Inside a twin-tube damper, the piston runs in an inner tube that separates high-pressure oil from the reservoir. Design that tube.

- Base valve and rod guide close its ends. Each has a 27.04 mm spigot to be pressed in, 5 mm and 6 mm long, and a flat shoulder. The shoulders are 167 mm apart and clamp the tube endwise.
- The piston's PTFE band, 26.96 mm across and split, enters from one end and slides between 80 and 140 mm from the base end.
- The outer body has a 35.2 mm bore. The gap between the two tubes is the reservoir, so keep at least 2 mm all round.
- Pressure inside reaches 185 bar in rebound; the outside sees only a few bar.
- It always lies in mineral oil, but for 20 ml of air at the top of the reservoir.
- 50,000 a year.

The spigots set a 27 mm bore, with 0.04 mm of press. What remains to choose is the wall.

At 30 mm outside the wall is 1.5 mm, and the bore sees 18.5 × (15² + 13.5²) / (15² − 13.5²) = 176 MPa at 185 bar. S355 precision tube carries that at about half its yield stress, and the reservoir gap stays 2.6 mm. Oil protects the surface, as a film where the air stands, so it gets no coating.

The tube is cut, and each end is faced square for the clamping shoulders. Each end also gets a lead-in that opens to 28.2 mm over 1.8 mm, about 18°. It guides the soft band in without shaving it and clears the roots of the spigots. The thinned ends lie behind the press fits, away from the full pressure. The bore is then honed for the band.

CAD program (FreeCAD, mm):

```python
"""Pressure tube. The lead-ins take the piston band, and clear the roots of the two spigots."""

import FreeCAD as App
import Part
from FreeCAD import Vector

LEAD_IN, LEAD_L = 0.6, 1.8  # 18 degrees, where the piston band enters the bore
BORE, INNER_D, INNER_L = 27, 30, 167

bore, mouth, r = BORE / 2, BORE / 2 + LEAD_IN, INNER_D / 2
points = [(mouth, 0), (r, 0), (r, INNER_L), (mouth, INNER_L), (bore, INNER_L - LEAD_L), (bore, LEAD_L)]
profile = Part.makePolygon([Vector(x, 0, z) for x, z in points + points[:1]])
result = Part.Face(profile).revolve(Vector(0, 0, 0), Vector(0, 0, 1), 360)
Part.show(result)
```
